Under each motor of a spraying drone hangs a pair of nozzles. This part holds them at their height and leads the hose to them. Heights are measured down from the motor pod's floor.

- Top: a socket in the pod's mount, 16.1 mm at its narrowest, from 0 to 50. A 3 mm cross pin at 42, level and square to the arm, holds the part.
- Bottom: the nozzle body clamps round a 15.9 mm diameter from 111 to 125.
- Hose: 8 mm outside, arriving from the arm's side and sloping down at 18°. It must turn down inside on a radius of 24 and leave at the bottom.
- The nozzles weigh 80 g; a hard landing is 3 g.
- Crop chemicals run over it daily.
- 8,000 a year.

The load is tiny: 0.08 kg × 3 × 9.81 = 2.4 N. What matters is a round outside for the clamp and a clear inside for the hose, so this is a length of standard tube, with no tool to pay for.

I take 6061, 15.875 mm outside with a 1.2 mm wall, sawn to 125 mm and anodised. The 13.5 mm bore leaves room for the 8 mm hose to bend.

A slot 9 wide and 24 long is milled through one wall only, from 59 to 83 mm down. That starts 9 mm below the mount and ends 28 above the nozzle body, so neither grips a cut section. The length lets the hose come in on its slope and already be turning as it passes the wall. The slot's ends are round, as the cutter leaves them.

The cross hole at 42 is reamed to 2.97 mm, so the 3 mm pin is a press fit and cannot shake out.

The model, in FreeCAD:

```python
"""Drop rod. Z points up from 20 mm above the pod's floor, and the arm's side is -X. Only MOUNT_PIN_Z counts from the floor itself."""

import FreeCAD as App
import Part
from FreeCAD import Vector

POD_BOTTOM = -20
ROD_D = 15.875
ROD_WALL = 1.2
ROD_TOP = -20
ROD_BOTTOM = -145
MOUNT_PIN_Z = -42
ROD_SLOT_Z, ROD_SLOT_L, ROD_SLOT_W = -91, 24, 9


def drill(shape, at, along, d, depth):
    """A plain hole from a point, along a direction."""
    return shape.cut(Part.makeCylinder(d / 2, depth, Vector(*at), Vector(*along)))


base = Vector(0, 0, ROD_BOTTOM)
length = ROD_TOP - ROD_BOTTOM
rod = Part.makeCylinder(ROD_D / 2, length, base)
rod = rod.cut(Part.makeCylinder(ROD_D / 2 - ROD_WALL, length, base))

r = ROD_SLOT_W / 2
top = ROD_SLOT_Z + ROD_SLOT_L / 2 - r
bottom = ROD_SLOT_Z - ROD_SLOT_L / 2 + r
slot = Part.Wire([
    Part.Arc(Vector(0, r, top), Vector(0, 0, top + r), Vector(0, -r, top)).toShape(),
    Part.LineSegment(Vector(0, -r, top), Vector(0, -r, bottom)).toShape(),
    Part.Arc(Vector(0, -r, bottom), Vector(0, 0, bottom - r), Vector(0, r, bottom)).toShape(),
    Part.LineSegment(Vector(0, r, bottom), Vector(0, r, top)).toShape(),
])
rod = rod.cut(Part.Face(slot).extrude(Vector(-ROD_D, 0, 0)))
rod = drill(rod, (0, ROD_D, POD_BOTTOM + MOUNT_PIN_Z), (0, -1, 0), 2.97, 2 * ROD_D)

result = rod
Part.show(result)
```
